- Closes the drain neck under a spray tank and connects the pump's hose fitting to it.
- The neck points down and has an M27 x 2 male thread from 5.4 to 20 mm above its end face. Below the thread is a plain nose of 24.2 mm.
- A flat gasket, 24.7 mm outside, 16 mm inside and 2 mm thick, seals on that end face. It is to be squeezed to about 1.7 mm.
- The hose fitting has a G1/4 male thread 6.5 mm long, a 17 mm hexagon and its own O-ring.
- Crews take the part off by hand, with wet gloves, to clean the strainer behind it.
- The liquid's head is about 0.02 bar; pump vibration; farm chemicals.
- 3,000 a year.

Wet gloves decide the outside: twelve ribs run up the wall, so no spanner is needed to reach the strainer. Polypropylene stands the chemicals and is tough enough for threads that are used often.

The gasket lies in a recess 24.8 mm wide and 0.8 mm deep, which keeps it centred. With the gasket squeezed to 1.7 mm, the M27 x 2 threads engage over about 10 mm, some five turns. That is ample for 0.02 bar. A relief above the recess gives the cutting tool room to run out.

Below is a 7 mm deep G1/4 port for the 6.5 mm fitting, in a boss with about 2.7 mm of wall round it.

The blank is moulded with plain bores, and both threads are cut on the lathe. That gives clean threads without an unscrewing core in the mould.

CAD program (CadQuery, mm):

```python
"""Outlet cap. Z points up; its zero is the floor under the gasket, 1.7 mm below the neck's end face when the cap is tight."""

import cadquery as cq

DRAFT = 1
OUTLET_THREAD = 27
OUTLET_RELIEF = 3.15
OUTLET_CAP_H = 17
OUTLET_RIBS = 12
PORT_D = 13.16
PORT_L = 7
GASKET_SEAT = 0.8

r = OUTLET_THREAD / 2
bore = [(r, OUTLET_CAP_H - 0.4), (r, GASKET_SEAT + OUTLET_RELIEF), (r + 0.2, GASKET_SEAT + OUTLET_RELIEF), (r + 0.2, GASKET_SEAT), (r - 1.09, GASKET_SEAT),
        (r - 1.1, 0), (PORT_D / 2, 0), (PORT_D / 2, -PORT_L)]
cap = (
    cq.Workplane("XZ")
    .polyline([(r + 0.4, OUTLET_CAP_H), *bore, (9.3, -PORT_L), (9.5, -3), (15.3, -3), (16.3, -2), (16.6, OUTLET_CAP_H)])
    .close()
    .revolve(360, (0, 0, 0), (0, 1, 0))
)

rib = (
    cq.Workplane("XY", origin=(17, 0, OUTLET_CAP_H))
    .placeSketch(cq.Sketch().rect(3.4, 2.6).vertices().fillet(1))
    .extrude(-(OUTLET_CAP_H + 1), taper=DRAFT)
)
for k in range(OUTLET_RIBS):  # a grip for wet fingers
    cap = cap.union(rib.rotate((0, 0, 0), (0, 0, 1), 360 / OUTLET_RIBS * k))

result = cap
```
